Design the axle for a robot's driven wheel; three are needed a year. Positions run along the axle from the vertical steering axis, positive toward the wheel.

- Bearings 10 x 26 x 8 at -28 to -20 and 8 to 16.
- Bevel gear, bore 10 with a 3 mm keyway, from -20 to -6.5. It must not move toward the steering axis.
- Wheel, bore 10 with a 3 mm keyway, from 16 to 35.25. Its outer hub face lies in a 24 mm recess, and it has to come off from outside with one tool.
- A closed cover begins at -29.6, and a pinion turns 14.3 mm above the steering axis's crossing.

The tyre's middle is at 31.25. It carries up to 300 N down and 122 N along the floor, with 7.6 N m of drive torque, at 25 rpm in either direction.

The wheel overhangs its bearing, so bending and drive torque meet in the same 10 mm journal. I use C45, turned and ground for the bearings.

A 13 mm collar from -6.5 to 8 is the only shoulder. One end locates the gear, the other the wheel-side bearing. Everything else goes on from the ends.

Both keyseats are 3 mm wide, 1.8 mm deep and closed. At the inner end of the wheel's, an 8.2 mm core carries about 3.3 N m of bending and the full 7.6 N m of torque, a combined 137 MPa. C45 yields at some 340 MPa.

The axle stops at 35, which is 0.25 mm short of the wheel's face, so a washer under an M4 screw clamps the wheel and not the axle. The thread is 11 mm deep. Overall length is 63 mm.

CAD program (build123d, mm):

```python
"""Axle."""

from collections import namedtuple
from build123d import *

PITCH = {2: 0.4, 3: 0.5, 4: 0.7, 5: 0.8}
LEAD = 0.5
Bearing = namedtuple("Bearing", "bore outside width ring flange")
AXLE_BEARING = Bearing(10, 26, 8, 15.1, 0)  # 6000
Key = namedtuple("Key", "wide long deep top")
AXLE_KEY = Key(3, 10, 1.8, 6.4)
KEY_GRIP = 0.02
WHEEL_D = 125
WHEEL_W = 20
WHEEL_RECESS = 6
AXLE_Z = WHEEL_D / 2
BEVEL_PINION = 20
BEVEL_GEAR = 40
WHEEL_OFFSET = AXLE_Z * BEVEL_PINION / BEVEL_GEAR
GEAR_FRONT = 6.5
GEAR_BACK = 20
FOOT_SEAT = 8
AXLE_COLLAR = 13
AXLE_THREAD = 11
AXLE_END = WHEEL_OFFSET + WHEEL_W / 2 - WHEEL_RECESS - 0.25
KEYS_AT = (-13.5, 26)
DOWN = (Align.CENTER, Align.CENTER, Align.MAX)


def turned(outline, mode=Mode.ADD):
    """Revolves a half section of (radius, z) about z. A third number chamfers that corner."""
    points = []
    for before, (r, z, *broken), after in zip(outline[-1:] + outline, outline, outline[1:] + outline[:1]):
        corner = Vector(r, z)
        points += [corner + (Vector(*other[:2]) - corner).normalized() * broken[0] for other in (before, after)] if broken else [corner]
    with BuildSketch(Plane.XZ) as section:
        Polygon(*points, align=None)
    revolve(section.sketch, Axis.Z, mode=mode)


def tapped(thread, depth):
    """A blind thread down from each location, its core drilled three pitches deeper."""
    Cylinder(thread / 2, depth, align=DOWN, mode=Mode.SUBTRACT)
    Cylinder((thread - PITCH[thread]) / 2, depth + 3 * PITCH[thread], align=DOWN, mode=Mode.SUBTRACT)


def radial(radius, z, degrees=0):
    """A place on a round face, its z pointing outward."""
    return Rot(0, 0, degrees) * Pos(radius, 0, z) * Rot(0, 90, 0)


def keyseats(key, diameter, heights):
    """Closed seats toward +x."""
    with BuildSketch(*[Plane(radial(diameter / 2 - key.deep, z)) for z in heights]) as seats:
        SlotOverall(key.long, key.wide - KEY_GRIP)
    extrude(seats.sketch, amount=key.wide, mode=Mode.SUBTRACT)


journal, start = AXLE_BEARING.bore / 2, -GEAR_BACK - AXLE_BEARING.width
with BuildPart() as axle:
    turned([(0, start), (journal, start, LEAD), (journal, -GEAR_FRONT), (AXLE_COLLAR / 2, -GEAR_FRONT), (AXLE_COLLAR / 2, FOOT_SEAT), (journal, FOOT_SEAT), (journal, AXLE_END, LEAD), (0, AXLE_END)])
    keyseats(AXLE_KEY, AXLE_BEARING.bore, KEYS_AT)
    with Locations((0, 0, AXLE_END)):
        tapped(4, AXLE_THREAD)

result = axle.part
```
